Please design the long side member of a welding cart's base frame. We need 400 a year.

The frame measures 1,300 × 750 mm outside and is 40 mm high, between the castor pads below and a welded deck above. Measure everything from the rear outer corner. End members meet the rail at both corners. Cross members butt against its inner face at 105, 280, 640 and 1,020 mm. Castor centres are at 105 and 1,245 mm.

Levelling feet stand at 280 and 1,020 mm, 20 mm in from the outer face. Each has an M12 stem in a weld nut under the rail, with a 14.8 mm pilot. When wound up, the stem rises to the deck's underside.

Up to 1,800 N spreads along the rail while the cart rolls. Expect wet floors and knocks.

The frame height fixes 40 mm, and square tube gives the cross members and deck flat faces to weld to. I use S235, 40 × 40 × 3 mm, sawn and then coated with the finished frame.

Between castors the bending moment is 1,800 × 1,140 / 8 = 256,500 N mm. Over a section modulus of 4,860 mm³ that is 53 MPa. At the front foot's hole the section falls to about 3,320 mm³, but so does the moment, and the stress is 49 MPa. A 3 mm wall is therefore ample for S235.

Both ends are mitred at 45°, so the corners close without open tube ends. The long side is 1,300 mm and the short side 1,220 mm.

Two 15 mm holes go through both walls at 280 and 1,020 mm. The lower one centres the nut's pilot, and the upper one lets the stem rise to the deck.

The part in FreeCAD (millimetres):

```python
"""Side rail. x runs forward from 20 mm ahead of the rear outer corner, so it reads 20 less than the brief's places; y, toward the frame's inside, and z start from the tube's axis."""

import math
import FreeCAD as App
import Part
from FreeCAD import Vector

DECK_L = 1300
TUBE, TUBE_R = 40, 4
FRAME_WALL = 3
LEVELLER_X = (-1020, -280)
LEVELLER_M = 12
WELD_NUT = {5: (7, 10, 4), 12: (15, 19, 10)}  # DIN 929: hole for the pilot, across flats, height


def bar(length, size, r):
    """A square bar along x with rounded long edges."""
    box = Part.makeBox(length, size, size, Vector(-TUBE, -size / 2, -size / 2))
    return box.makeFillet(r, [e for e in box.Edges if e.BoundBox.XLength > length / 2])


# A length of square tube along x, measured on its axis; a mitre leaves its short side toward +y.
length = DECK_L - TUBE
start, finish = 45, -45

a, b = (TUBE * math.tan(math.radians(angle)) for angle in (start, finish))
tube = bar(length + 2 * TUBE, TUBE, TUBE_R).cut(
    bar(length + 2 * TUBE, TUBE - 2 * FRAME_WALL, TUBE_R - FRAME_WALL))

points = [(-a, -TUBE), (length - b, -TUBE), (length + b, TUBE), (a, TUBE)]
mitre = Part.makePolygon([Vector(x, y, -TUBE) for x, y in points + points[:1]])
tube = tube.common(Part.Face(mitre).extrude(Vector(0, 0, 2 * TUBE)))

leveller_holes = [
    Part.makeCylinder(WELD_NUT[LEVELLER_M][0] / 2, 2 * TUBE, Vector(x + DECK_L - TUBE / 2, 0, -TUBE))
    for x in LEVELLER_X
]
result = tube.cut(leveller_holes)
Part.show(result)
```
